- Holds the two sensors that confirm the bottom and top of a mobile robot's lift. 300 a year.
- Datum: z = 0 on the steel floor plate; y = 0 on the face of an upright steel guide leg, y running away from it; x = 0 at that leg's middle. The leg is 70 mm wide and 119 mm high.
- Sensor axes run along x at y = 60 mm, z = 69 and 139 mm. Each must be adjustable 5 mm up and down.
- Sensors are M12 × 1, with faces at x = 28 mm and thread running 45 mm back from there. Each has two lock nuts, 17 mm across flats and 4 mm thick.
- No fixed steel within 15 mm of a sensor's face.
- A lead may be tugged with 50 N along x.
- Dry, indoors.

The part only has to hold two barrels still and let them be set, so a flat plate is enough: 4 mm S355, laser-cut and welded to the floor and to the guide leg.

It stands square to the leg at x = 0 to 4 mm. With its nut, the front ends 20 mm behind the sensor faces.

The foot is 80 mm wide and follows the leg up to 69 mm, which gives two weld lines at right angles. Above that a 45° edge narrows it to a 40 mm strip that carries the upper sensor, beyond the leg's top.

The sensors sit in upright slots, 12.3 mm wide with 10 mm between end centres, for the 5 mm of setting each way. The nuts still bear more than 2 mm on each side.

A 50 N tug at the upper sensor bends the plate most beside the lower slot: 50 × 65 mm over 63 mm of net width is about 19 MPa.

CAD program (FreeCAD, mm):

```python
"""Sensor leg. Stands square to a guide's leg, and holds the two limit sensors in slots.
Here z counts from the ground, with the floor plate's top at z = 36; y runs toward the guide's leg, whose face lies at y = 160."""

import FreeCAD as App
import Part
from FreeCAD import Vector

GROUND_GAP = 30
STROKE = 60
FLOOR_T = 6
WALL_T = 4
FLOOR_Z = GROUND_GAP + FLOOR_T
LEG_Y = 160
SENSOR_Y = 100
SENSOR_D = 12
SENSOR_LEG_W, SENSOR_SET, SENSED = 40, 5, 5  # a sensor is set 5 up or down in its slot, and confirms the last 5 of the stroke
VANE_Z = 110
VANE_H = 20
SENSOR_HEIGHTS = (VANE_Z - VANE_H / 2 + SENSED, VANE_Z + VANE_H / 2 + STROKE - SENSED)


def slot(y, z):
    """An upright slot through the wall, centred at y, z."""
    r = (SENSOR_D + 0.3) / 2
    low, high = z - SENSOR_SET, z + SENSOR_SET
    outline = Part.Wire([
        Part.LineSegment(Vector(0, y + r, low), Vector(0, y + r, high)).toShape(),
        Part.Arc(Vector(0, y + r, high), Vector(0, y, high + r), Vector(0, y - r, high)).toShape(),
        Part.LineSegment(Vector(0, y - r, high), Vector(0, y - r, low)).toShape(),
        Part.Arc(Vector(0, y - r, low), Vector(0, y, low - r), Vector(0, y + r, low)).toShape(),
    ])
    return Part.Face(outline).extrude(Vector(WALL_T, 0, 0))


near, far, top = SENSOR_Y - SENSOR_LEG_W / 2, SENSOR_Y + SENSOR_LEG_W / 2, SENSOR_HEIGHTS[1] + SENSOR_LEG_W / 2
points = [(near, FLOOR_Z), (LEG_Y, FLOOR_Z), (LEG_Y, SENSOR_HEIGHTS[0]), (far, SENSOR_HEIGHTS[0] + LEG_Y - far), (far, top), (near, top)]
side = Part.makePolygon([Vector(0, y, z) for y, z in points + points[:1]])
leg = Part.Face(side).extrude(Vector(WALL_T, 0, 0))

# the two top corners
corners = [e for e in leg.Edges
           if abs(e.CenterOfMass.z - top) < 0.01 and abs(e.CenterOfMass.x - WALL_T / 2) < 0.01]
leg = leg.makeFillet(5, corners)

for z in SENSOR_HEIGHTS:
    leg = leg.cut(slot(SENSOR_Y, z))

result = leg
Part.show(result)
```
